A small camera looks out through a spacecraft's 2.5 mm skin of 6061 aluminium, and this part carries it behind the skin.

Datum: centre of the camera's front face. The body behind it is 22 mm square and weighs 18 g. The lens barrel is 12 mm in diameter and stands 12 mm forward. M2 threads, 5 mm deep, lie at (8, 8) and (-8, -8). The skin has a 12.5 mm hole for the lens and countersunk holes in line with the threads. The lens must end 0.5 mm below the skin's outer face.

Pockets in the two skins leave at least 26 mm square, with corners of up to 4 mm radius. Launch brings 15 g, and the line of sight must not shift. Each craft has two cameras, so make four a year.

The lens sets the height: 12 + 0.5 - 2.5 = 10 mm between camera and skin. A plain block does this with two parallel faces, which keep the camera square to the skin.

It is milled from 6061, like the skin, so both grow alike with temperature, then tumbled. The outline follows the camera, 22 mm square with 2 mm corners, and clears the tighter pocket by 2 mm a side. A 12.1 mm bore guides the barrel with 0.05 mm of play all round and keeps stray light out.

Two 2.2 mm holes pass M2 screws from outside the skin into the camera, so the mount needs no threads. A 16 mm screw crosses 12.5 mm and holds by 3.5 mm. The camera's 18 g and the mount's 9.7 g load the screws with only 0.0277 x 15 x 9.8 = 4.1 N.

The part in CadQuery (millimetres):

```python
"""Camera mount. The origin is the centre of the face against the skin, and +z looks outward; the datum, the camera's front face, lies at z = -10."""

import cadquery as cq

SIDES = (-1, 1)
CLEARANCE = {1.6: 1.8, 2: 2.2, 2.5: 2.9, 3: 3.4}
CAMERA_W = 22
CAMERA_MOUNT_H = 10
CAMERA_LENS = 12
CAMERA_SCREW = 8

mount = (
    cq.Workplane("XY")
    .rect(CAMERA_W, CAMERA_W)
    .extrude(-CAMERA_MOUNT_H)
    .edges("|Z")
    .fillet(2)
)
lens = cq.Workplane("XY").circle((CAMERA_LENS + 0.1) / 2).extrude(-CAMERA_MOUNT_H)
screws = (
    cq.Workplane("XY")
    .pushPoints([(s * CAMERA_SCREW, s * CAMERA_SCREW) for s in SIDES])
    .circle(CLEARANCE[2] / 2)
    .extrude(-CAMERA_MOUNT_H)
)

result = mount.cut(lens).cut(screws)
```
